- Carries the stroke of a piezo stack to a friction pad and keeps the stack in compression. Origin: pad axis on the mounting face; z up, stroke along y.
- Stack 2 × 3 × 5 (x, z, y), axis at x 0, z 1.5, front face at y −13.5. Stroke 1.7 µm at up to 5 kHz.
- Behind it, a 0.46 mm plate and an M1.6 × 4 set screw. Compression 30 N, set by drawing the front end forward in a jig; the screw only touches.
- Pad Ø2.8 × 0.6, top at z 4.2, friction 2.4 N along y. It must follow 0.3 mm up or down.
- Spring Ø2.8 pushes up under the pad with 9.7 N, its end at z 2.8.
- M1.6 fixing screws at (3.3, −21.3), (6.8, −21.3), (6.8, −11.8).
- Pocket: x −2.2 to 8.8, y −26 to 3; only the pad may pass z 4. Its floor lies 0.3 lower at x −2.2 to 5, y −19.5 to −7.5, so that stack, shuttle and leaves are free of it.
- 300 a year.

One piece must be stiff along y, soft at the pad in z, and springy in front of the stack. 7075-T6 gives high yield at low moving mass. The blank is faced and drilled solid, then the wire cuts its side view and its plan, so both outlines run straight through.

The pocket has room for leaves on one side only. Two leaves, 0.5 thick, 3 high and 3.2 long, carry the shuttle. At 30 N they see 192 MPa in bending plus 23 from the stack's offset, nominally under half of yield. Roots have 0.2 mm radii. A 1 mm hole in the shuttle takes the jig.

Lips 2.2 mm apart centre the stack and its plate on the screw.

The hinge is 0.25 thick and 1.2 long, 9.4 mm behind the pad. It gives about 3 N/mm there, and 0.3 mm of movement costs about 240 MPa. Set at z 2.4, it lies near the contact, so friction hardly changes the pad force. Round seats, 0.2 and 0.4 deep, locate pad and spring.

The part in CadQuery (millimetres):

```python
"""Flexure. A frame holds the stack against a shuttle on two leaves; a short hinge takes the stroke on to the pad's head."""

import cadquery as cq

M16 = 1.6
M16_CLEAR = 1.8
HEAD_W, NOSE_Y, HEAD_Z = 3.6, 2, 3.8
HINGE_Z, HINGE_T, HINGE_L = 2.4, 0.25, 1.2  # 3 N a millimetre at the pad, so that the head follows strip and wear
CUP_D, PAD_CUP, SPRING_CUP = 2.9, 0.2, 0.4  # seats of pad and spring
FRAME_T, SPINE_X, FRAME_X = 3, 5, 8.6
FRONT_Y, STACK_Y, POST_Y, BACK_Y = -10, -13.5, -19.3, -23.3
LEAF_T, LEAF_R = 0.5, 0.2  # two leaves, 1 N per micrometre together
WINDOWS = [(POST_Y, STACK_Y), (STACK_Y + LEAF_T, FRONT_Y - LEAF_T)]  # beside the stack, between the leaves
FLEXURE_HOLES = [(3.3, -21.3), (6.8, -21.3), (6.8, -11.8)]
NEST_W, NEST_R, SHUTTLE_LIP, POST_LIP = 2.2, 0.15, 0.5, 1.3  # lips centre stack and thrust plate on the screw
JIG_D, JIG_Y = 1, (FRONT_Y + STACK_Y) / 2

flexure = cq.Workplane("XY", origin=(-HEAD_W / 2, BACK_Y, 0)).box(
    FRAME_X + HEAD_W / 2, FRONT_Y - BACK_Y, FRAME_T, centered=False
)
for near, far in WINDOWS:
    flexure = flexure.cut(
        cq.Workplane("XY", origin=(HEAD_W / 2, near, 0))
        .box(SPINE_X - HEAD_W / 2, far - near, FRAME_T, centered=False)
        .edges("|Z")
        .fillet(LEAF_R)
    )
flexure = flexure.cut(
    cq.Workplane("XY", origin=(-NEST_W / 2, POST_Y, 0))
    .box(NEST_W, STACK_Y - POST_Y, FRAME_T, centered=False)
    .edges("|Z")
    .fillet(NEST_R)
)
flexure = flexure.cut(
    cq.Workplane("XY", origin=(-HEAD_W / 2, POST_Y + POST_LIP, 0)).box(
        HEAD_W, STACK_Y - SHUTTLE_LIP - POST_Y - POST_LIP, FRAME_T, centered=False
    )
)

for root, height in ((FRONT_Y, HINGE_T), (FRONT_Y + HINGE_L, HEAD_Z - HINGE_Z)):
    flexure = flexure.union(
        cq.Workplane("XY", origin=(0, root, HINGE_Z)).box(
            HEAD_W, NOSE_Y - root, height, centered=(True, False, False)
        )
    )

# inner corners at both ends of the hinge
flexure = (
    flexure.edges("|X")
    .edges(
        cq.selectors.BoxSelector(
            (-HEAD_W / 2, FRONT_Y - 0.1, HINGE_Z - 0.1),
            (HEAD_W / 2, FRONT_Y + HINGE_L + 0.1, HINGE_Z + HINGE_T + 0.1),
        )
    )
    .fillet(LEAF_R)
)

flexure = (
    flexure.copyWorkplane(cq.Workplane("XY", origin=(0, 0, HEAD_Z)))
    .circle(CUP_D / 2)
    .cutBlind(-PAD_CUP)
    .copyWorkplane(cq.Workplane("XY", origin=(0, 0, HINGE_Z)))
    .circle(CUP_D / 2)
    .cutBlind(SPRING_CUP)
    .copyWorkplane(cq.Workplane("XY", origin=(0, 0, FRAME_T)))
    .pushPoints(FLEXURE_HOLES)
    .hole(M16_CLEAR)
    .copyWorkplane(cq.Workplane("XY", origin=(0, 0, FRAME_T)))
    .pushPoints([(0, JIG_Y)])
    .hole(JIG_D)
    .copyWorkplane(cq.Workplane("XZ", origin=(0, POST_Y, FRAME_T / 2)))
    .circle(M16 / 2)
    .cutBlind(POST_Y - BACK_Y)
)

result = flexure
```
